Two pinions, 340 mm apart, hand a slide's rack on to each other. A toothed belt ties their shafts together, with one of these pulleys on each; a vehicle has two, which makes 600 a year.

- Belt: HTD 5M, 15 mm wide, endless, of a stock length. A separate roller takes up only the last slack.
- Both shafts must turn at the same speed, with their keys always at the same angle.
- Shaft: 15 mm, with a key 5 wide and 16 long that stands 2 mm proud.
- Along the shaft the pulley fills the 22 mm from a bearing to the next unit. That bearing's inner ring, which alone turns with the shaft, is 20.4 mm across. On one of the two shafts the next unit is a bearing too, with an inner ring 18.4 mm across. Belt and key are centred in that length.
- Two separate flanges, 2 mm thick and 42 mm across, with a 23.94 mm bore, are pressed on beside the teeth.
- Torque: 450 N at the rack on a pinion of 18 mm pitch radius, so 8.1 N m, and twice that for a moment.
- It works above wafer pods and tool ports: no shed dirt.

With 24 teeth on both pulleys the belt is 2 × 340 + 24 × 5 = 800 mm long, a stock size. The pull in it is 8.1 / 0.0191 = 424 N.

The shafts stand 340 / 5 = 68 whole pitches apart. One groove is cut in line with the keyway, so two identical pulleys hold both keys at the same angle once the belt lies on the right teeth.

The toothed part is 16 mm wide for the 15 mm belt. At each end a 24 mm hub, 2 mm long, takes a pressed flange, and a thinner end, 1 mm long, stands out beyond it. Separate flanges leave the teeth open at both ends, so the cutter can run straight through. Over the keyway 2.2 mm of hub remains.

These ends are turned down to 18 mm, so that they touch the bearings' inner rings alone. At the hub's full 24 mm they would reach 1.8 mm past the inner ring of the one bearing and 2.8 mm past that of the other, and rub on parts that stand still. The keyway reaches 9.8 mm from the axis, so it slits these 18 mm ends; that does no harm, as the key stops 2 mm short of them.

The key bears with 8.1 / 0.0075 = 1,080 N on 11 × 2 mm, 49 MPa, which 6061-T6 takes well. So the pulley needn't be steel. The blank is turned, the teeth are cut, and anodising gives them a hard surface against wear.

The model, in CadQuery:

```python
"""Link pulley."""

import math
import cadquery as cq

SHAFT_D = 15
LINK_PULLEY_L = 22
LINK_TEETH = 24
BELT_PITCH = 5
BELT_LAND = 0.572
PULLEY_GROOVE = (3.2, 2.2)
PULLEY_HUB_L = 3
LINK_HUB = 24
LINK_END = (18, 1)  # diameter and length of its ends, which touch the bearings' inner rings alone
KEYS = {25: (8, 4, 3.3), 20: (6, 3.5, 2.8), 15: (5, 3, 2.3), 10: (3, 1.8, 1.4)}  # DIN 6885 by shaft: width, depth in shaft and hub


def keyed_bore(d, length):
    width, _, deep = KEYS[d]
    keyway = cq.Workplane("XY").box(d / 2 + deep, width, length, centered=(False, True, False))
    return cq.Workplane("XY").circle(d / 2).extrude(length).union(keyway)


def pitch_radius(teeth):
    return teeth * BELT_PITCH / (2 * math.pi)


def pulley_teeth(teeth, z, start=0):
    """An HTD 5M rim with a groove at the angle start."""
    tip = pitch_radius(teeth) - BELT_LAND
    plane = cq.Workplane("XY", origin=(0, 0, z[0]))
    grooves = (
        plane.polarArray(tip, start, 360, teeth)
        .slot2D(2 * PULLEY_GROOVE[1], PULLEY_GROOVE[0])
        .extrude(z[1] - z[0])
    )
    return plane.circle(tip).extrude(z[1] - z[0]).cut(grooves)


def make_link_pulley():
    end_d, end_l = LINK_END
    hub = cq.Workplane("XY", origin=(0, 0, end_l)).circle(LINK_HUB / 2).extrude(LINK_PULLEY_L - 2 * end_l)
    return (
        cq.Workplane("XY")
        .circle(end_d / 2)
        .extrude(LINK_PULLEY_L)
        .union(hub)
        .union(pulley_teeth(LINK_TEETH, (PULLEY_HUB_L, LINK_PULLEY_L - PULLEY_HUB_L)))
        .cut(keyed_bore(SHAFT_D, LINK_PULLEY_L))
    )


result = make_link_pulley()
```
